A servo steers a truck's drive wheel through a ring gear with 96 external teeth, module 2.5, pressure angle 20 degrees, 20 mm wide. We need the gear on the servo's shaft.

1. The servo's output gives 43 N·m continuously, 83 N·m at peak, and turns at up to 75 rpm.
2. The wheel must steer at 90 degrees/s or faster, with at least 200 N·m continuously.
3. The shaft is 20 mm in diameter and 23.5 mm long up to a shoulder, with a 6 x 6 x 20 mm round-ended key. An end washer and screw clamp the gear against the shoulder.
4. The servo's distance from the ring can be set to suit.
5. Steering reverses constantly; the gears run in the open with grease.
6. 300 a year.

Speed and torque leave one tooth count. 90 degrees/s is 15 rpm at the ring, so the ratio may be at most 75 / 15 = 5. For 200 N·m it must be at least 200 / 43 = 4.65. Twenty teeth give 96 / 20 = 4.8, which means 94 degrees/s and 206 N·m.

The pitch diameter is 50 mm, so the peak tooth force is 83 / 0.025 = 3.3 kN. Over the ring's 20 mm width the tooth root sees about 210 MPa. C45 carries that without hardening. The key's side is pressed harder, about 240 MPa at peak, still under yield. A sliding keyway, D10, would leave the key up to 0.11 mm of play, and constant reversing would hammer it out. So the keyway is P9, which leaves 0.02 mm at most. The gear then goes on tight: a threaded rod in the shaft's end, with a nut and washer, draws it up to the shoulder, so that the servo's bearings take no blows.

The flanks need more than the roots do. They meet at about 680 MPa under the continuous 43 N·m and 950 MPa at peak, and unhardened C45 endures only about 550 MPa before it pits. So the teeth are induction-hardened to 50 to 55 HRC, roots included, and then endure about 1,000 MPa. The ring's teeth bear the same pressure, so the ring's designer is asked for the same hardness.

The gear is 24 mm wide. It stands 0.5 mm beyond the shaft's end, so the washer clamps the gear and not the shaft, and it covers the ring with 4 mm to spare in height. The blank is turned and the teeth hobbed, slightly thin for backlash, then hardened. The bore is honed and the keyway broached last, in the core that stays soft, so that the heat can't spoil their fits.

CAD program (build123d, mm):

```python
"""Steering pinion, of C45; teeth and roots are induction-hardened to 50 to 55 HRC."""

import math
from build123d import *

def sin(a):
    return math.sin(math.radians(a))


def cos(a):
    return math.cos(math.radians(a))


def polar(r, a):
    return (r * cos(a), r * sin(a))


SIDES = (1, -1)  # the two flanks of a tooth
Z = (0, 0, 1)
MODULE = 2.5
PINION_TEETH = 20
BACKLASH = 0.15
PINION_W = 24
KEYED_D, KEYWAY_FIT = 20, -0.027  # the middle of P9, tight on the key, as steering reverses constantly
KEYS = {20: (6, 20, 3.5, 2.8), 12: (4, 16, 2.5, 1.8)}  # DIN 6885 by shaft: width, length, depth in the shaft and in the hub


def gear(teeth):
    """Involute spur teeth of 20 degrees, one of them on +u."""
    pitch = MODULE * teeth / 2
    base, tip, root = pitch * cos(20), pitch + MODULE, pitch - 1.25 * MODULE
    involute = lambda r: math.degrees(math.sqrt(max(r / base, 1) ** 2 - 1) - math.acos(min(base / r, 1)))
    half = lambda r: 90 / teeth - math.degrees(BACKLASH / 2 / pitch) + involute(pitch) - involute(r)
    low = max(base, root)
    with BuildSketch() as wheel:
        with BuildLine():
            for a in (360 * k / teeth for k in range(teeth)):
                for s in SIDES:
                    ThreePointArc(*[polar(r, a + s * half(r)) for r in (low, pitch, tip)])
                    if root < low:
                        Line(polar(root, a + s * half(low)), polar(low, a + s * half(low)))
                CenterArc((0, 0), tip, a - half(tip), 2 * half(tip))
                CenterArc((0, 0), root, a + half(low), 360 / teeth - 2 * half(low))
        make_face()
    return wheel.sketch


def keyed_bore(d):
    width, _, _, rise = KEYS[d]
    with BuildSketch() as bore:
        Circle(d / 2)
        Rectangle(d / 2 + rise, width + KEYWAY_FIT, align=(Align.MIN, Align.CENTER))
    return bore.sketch


with BuildPart() as part:
    extrude(gear(PINION_TEETH), PINION_W, dir=Z)
    extrude(keyed_bore(KEYED_D), PINION_W, mode=Mode.SUBTRACT)

result = part.part
```
